A tiny motor drives a toy car through a gear train. This is the gear on the motor's shaft. Distances run along the shaft from the motor's face.

- Shaft: 0.8 mm across, 4 mm long. A nose round it is 2.2 mm across and 0.5 high, and must not be rubbed.
- Mating wheel: module 0.3, 30 teeth, 20° pressure angle, profile shift -0.3, centre distance 5.85 mm. Its teeth lie from 3.5 to 4.8 mm and can float 0.2 mm either way.
- Room: radius 2.6 mm; a wall at 5.6 mm.
- Speed 10,000 rpm in normal running.
- Torque 0.03 mN m running; 0.5 mN m when the car is shoved by hand. The gear must not slip on the shaft.
- Dry running.
- 100,000 pieces a year.

Centre distance and module give 39 teeth in all, so the pinion has 9. A shift of +0.3 matches the wheel and thickens the feet of such small teeth. The tips are 3.45 mm across. I mould it in acetal, which runs dry.

Position along the shaft must not depend on the worker's feel. The bore is blind and 3 mm deep: pressed on until the shaft meets its floor, the pinion starts 1.0 mm from the motor's face, 0.5 clear of the nose. It ends at 4.8 mm, so at least 1.1 mm of the wheel's width stays in mesh.

The bore is a hexagon, 0.75 mm across flats on a 0.8 mm shaft. Its flats give way locally, where a round bore this tight would stretch the whole hub; about 0.6 mm of plastic remains under the tooth gaps. A collar 3.5 mm across and 0.8 long stiffens the mouth, and gives the mould's gate a place outside the nose.

The model, in build123d:

```python
"""Pinion. Its collar, at z = 0, faces the motor. It is pressed on until the shaft meets the floor of its bore."""

import math
from build123d import *

PRESSURE_ANGLE, SHIFT, ADDENDA = 20, 0.3, (1.25, 0.75)  # of pinion and wheel, in modules
MESHES = [(0.3, 9, 30), (0.4, 9, 22), (0.4, 9, 22), (0.4, 9, 22)]  # module, pinion, wheel
PINION_L, PINION_HUB_D, PINION_HUB_L, PINION_BORE, PINION_DEPTH = 3.8, 3.5, 0.8, 0.75, 3
UP = (Align.CENTER, Align.CENTER, Align.MIN)


def teeth(mesh, pinion):
    """The outline of a mesh's involute pinion, with a tooth on the x axis, or of its wheel, with a gap there."""
    module, count = MESHES[mesh][0], MESHES[mesh][1 if pinion else 2]
    shift, addendum = (SHIFT, ADDENDA[0]) if pinion else (-SHIFT, ADDENDA[1])
    alpha, pitch = math.radians(PRESSURE_ANGLE), module * count / 2
    base, root, tip = pitch * math.cos(alpha), pitch - module * (1.3 - shift), pitch + module * addendum
    involute = lambda r: math.tan(a := math.acos(min(base / r, 1))) - a
    half = lambda r: (math.pi / 2 + 2 * shift * math.tan(alpha) - 0.06) / count + involute(pitch) - involute(r)
    start = max(base, root)
    radii = [start + (tip - start) * f for f in (0, 0.4, 1)]
    at = lambda r, angle: (r * math.cos(angle), r * math.sin(angle))
    with BuildSketch() as outline:
        with BuildLine():
            for k in range(count):
                mid, step = (k + 0.5 * (not pinion)) * 2 * math.pi / count, 2 * math.pi / count
                for side in (-1, 1):
                    ThreePointArc([at(r, mid + side * half(r)) for r in radii])
                    if start > root:
                        Line(at(root, mid + side * half(start)), at(start, mid + side * half(start)))
                Line(at(tip, mid - half(tip)), at(tip, mid + half(tip)))
                Line(at(root, mid + half(start)), at(root, mid + step - half(start)))
        make_face()
    return outline.sketch


with BuildPart() as pinion:
    extrude(teeth(0, pinion=True), amount=PINION_L, dir=(0, 0, 1))
    Cylinder(PINION_HUB_D / 2, PINION_HUB_L, align=UP)
    with BuildSketch():
        RegularPolygon(PINION_BORE / 2, 6, major_radius=False)  # its flats give, so that the hub isn't stretched
    extrude(amount=PINION_DEPTH, mode=Mode.SUBTRACT)
    Cone(PINION_BORE / 2 + 0.2, PINION_BORE / 2 - 0.1, 0.3, align=UP, mode=Mode.SUBTRACT)

result = pinion.part
```
